The sides of a training robot's wrist rub against fixtures and benches. An easily changed face is wanted over the painted guard on each side.

- The guard's flat face is an oval: ends of 38.5 mm radius, their centres 147 mm apart. Four 8 mm recesses for the guard's own screws cut into its long edges, to 36.5 mm from the long centre line, and stay open.
- On its long centre line are two M3 threads, 207 mm apart and symmetrical about the middle. They go through a 3.5 mm wall.
- Screw tips must stay inside that wall, because a belt runs behind it.
- Screws are M3 × 5 with button heads.
- Indoor use, 5 to 40 °C, no load beyond rubbing.
- Colleges change it themselves.
- 600 a year, two on each robot.

This is a flat wearing face, so it is cut by laser from ABS sheet. The sheet is coloured through, and a scratch does not show bare metal as it would on paint.

The outline repeats the guard's oval with end radii of 34 mm, 215 × 68 mm overall. That keeps it 4.5 mm inside the flat, clear of the guard's rounded edge, and 2.5 mm from the recesses of the guard's screws.

Thickness follows from the screw: 2 mm of sheet leaves 3 mm of an M3 × 5 in the 3.5 mm wall, so the tip stays short of the belt. The two 3.4 mm holes sit 4 mm from the ends, which leaves 2.3 mm of plastic outside each. That is narrow, but the screws only hold the panel down.

The part in build123d (millimetres):

```python
"""Oval panel. Its middle is at x = -566.5, y = 0, and its back lies on z = 0."""

import math
from collections import namedtuple
from build123d import *

X = Vector(1, 0, 0)
Y = Vector(0, 1, 0)
Z = Vector(0, 0, 1)
J5_X = -640
PITCH = {2: 0.4, 3: 0.5, 4: 0.7, 5: 0.8, 6: 1, 8: 1.25, 10: 1.5, 12: 1.75, 14: 2, 32: 1.5}
TAP_DRILL = {2: 1.6, 3: 2.5, 4: 3.3, 5: 4.2, 6: 5, 8: 6.8, 10: 8.5, 12: 10.2, 14: 12, 32: 30.5}
CLEARANCE = {2: 2.4, 3: 3.4, 4: 4.5, 5: 5.5, 6: 6.6, 8: 9, 10: 11, 12: 13.5, 14: 15.5}
DRILL_POINT = 140
STOCK = 3
REAM_STOCK, REAM_SHORT = 0.2, 0.5  # what the drill leaves for the reamer, and how far short of the drill's cone that stops
GROOVE_W = 2.7
GROOVE_H = 1.5
FORK_REAR = -493
COVER_H = 25
COVER_WALL = 3.5
PANEL_R, PANEL_T, PANEL_SCREW = 34, 2, 30
Holes = namedtuple("Holes", "at out d depth tap thread through fit sink", defaults=(False, 0))  # out: the way that the drill comes from
Bore = namedtuple("Bore", "at out d depth lead", defaults=(0,))
Slot = namedtuple("Slot", "at out d depth along length")  # length: between the centres of its ends
Groove = namedtuple("Groove", "at out d")  # for an O-ring in a face; d is its outer diameter


def drilled(at, out, d, depth, through=True):
    return Holes(at, out, d, depth, 0, 0, through)


def tapped(at, out, size, thread, through=False):
    return Holes(at, out, TAP_DRILL[size], thread if through else thread + 2 * PITCH[size], size, thread, through)


def place(at, out, x=None):
    """A place whose z points along out."""
    return Location(Plane(at, x_dir=x or (Y if abs(out.X) > 0.9 else X), z_dir=out))


def outline(*points):
    """A face through (x, y) or (x, y, corner radius)."""
    edges, marks = [], []
    if sum(a[0] * b[1] - a[1] * b[0] for a, b in zip(points, points[1:] + points[:1])) < 0:
        points = points[::-1]
    for before, here, after in zip(points[-1:] + points[:-1], points, points[1:] + points[:1]):
        p, r = Vector(*here[:2]), sum(here[2:])
        a, b = (Vector(*before[:2]) - p).normalized(), (Vector(*after[:2]) - p).normalized()
        half = math.radians(a.get_angle(b)) / 2
        marks.append((p + a * (r / math.tan(half)), p + (a + b).normalized() * (r / math.sin(half) - r), p + b * (r / math.tan(half))) if r else (p, None, p))
    for (start, middle, end), following in zip(marks, marks[1:] + marks[:1]):
        if middle is not None:
            edges.append(Edge.make_three_point_arc(start, middle, end))
        if (following[0] - end).length > 1e-6:
            edges.append(Edge.make_line(end, following[0]))
    return Face(Wire(edges))


def belted(a, ra, b, rb):
    """The face that a belt round two circles encloses."""
    a, b = Vector(*a), Vector(*b)
    u = (b - a).normalized()
    lean = (ra - rb) / (b - a).length
    left, right = (u * lean + Z.cross(u) * (side * math.sqrt(1 - lean**2)) for side in (1, -1))
    return Face(Wire([Edge.make_three_point_arc(a + left * ra, a - u * ra, a + right * ra), Edge.make_line(a + right * ra, b + right * rb),
                      Edge.make_three_point_arc(b + right * rb, b + u * rb, b + left * rb), Edge.make_line(b + left * rb, a + left * ra)]))


def turned(*profile, at=Location()):
    """A solid of revolution through (radius, z) or (radius, z, corner radius)."""
    return at * Solid.revolve(Plane.XZ * outline(*profile), 360, Axis.Z)


def cut(*rows):
    """Drills, taps, bores, slots and grooves the part that is being built."""
    tools = []
    for row in rows:
        r = row.d / 2
        if isinstance(row, Slot):
            tool = Solid.extrude(Pos(0, 0, STOCK) * belted((-row.length / 2, 0), r, (row.length / 2, 0), r), Z * (-row.depth - STOCK))
        elif isinstance(row, Groove):
            tool = turned((r, 0.5), (r, -GROOVE_H), (r - GROOVE_W, -GROOVE_H), (r - GROOVE_W, 0.5))
        else:
            profile = hole_profile(row)
            tool = turned((0, profile[0][1]), *profile)
        tools += [place(at, row.out, getattr(row, "along", None)) * tool for at in row.at]
    add(tools, mode=Mode.SUBTRACT)


def hole_profile(row):
    r, deep = row.d / 2, -row.depth
    if isinstance(row, Bore):
        return [(r + row.lead, STOCK), *[(r + row.lead, 0), (r, -row.lead)] * bool(row.lead), (r, deep), (0, deep)]
    wide = row.tap / 2 or r
    mouth = [(row.sink / 2 + 0.5, 0.5), (wide, wide - row.sink / 2)] if row.sink else [(wide, 0.5)]
    if row.through:
        return [*mouth, (wide, deep), (0, deep)]
    if row.tap:
        mouth = [*mouth, (wide, -row.thread), (r, -row.thread)]
    if row.fit:
        mouth, r, deep = [*mouth, (r, deep), (r - REAM_STOCK / 2, deep)], r - REAM_STOCK / 2, deep - REAM_SHORT
    return [*mouth, (r, deep), (0, deep - r / math.tan(math.radians(DRILL_POINT / 2)))]


def stadium(r):
    return belted((J5_X, 0), r, (FORK_REAR, 0), r)


PANEL_TAPS = tapped([Vector(J5_X - PANEL_SCREW, 0, COVER_H), Vector(FORK_REAR + PANEL_SCREW, 0, COVER_H)], Z, 3, COVER_WALL, True)

with BuildPart() as panel:
    extrude(stadium(PANEL_R), PANEL_T)
    cut(drilled([Vector(p.X, p.Y, PANEL_T) for p in PANEL_TAPS.at], Z, CLEARANCE[3], PANEL_T))

result = panel.part
```
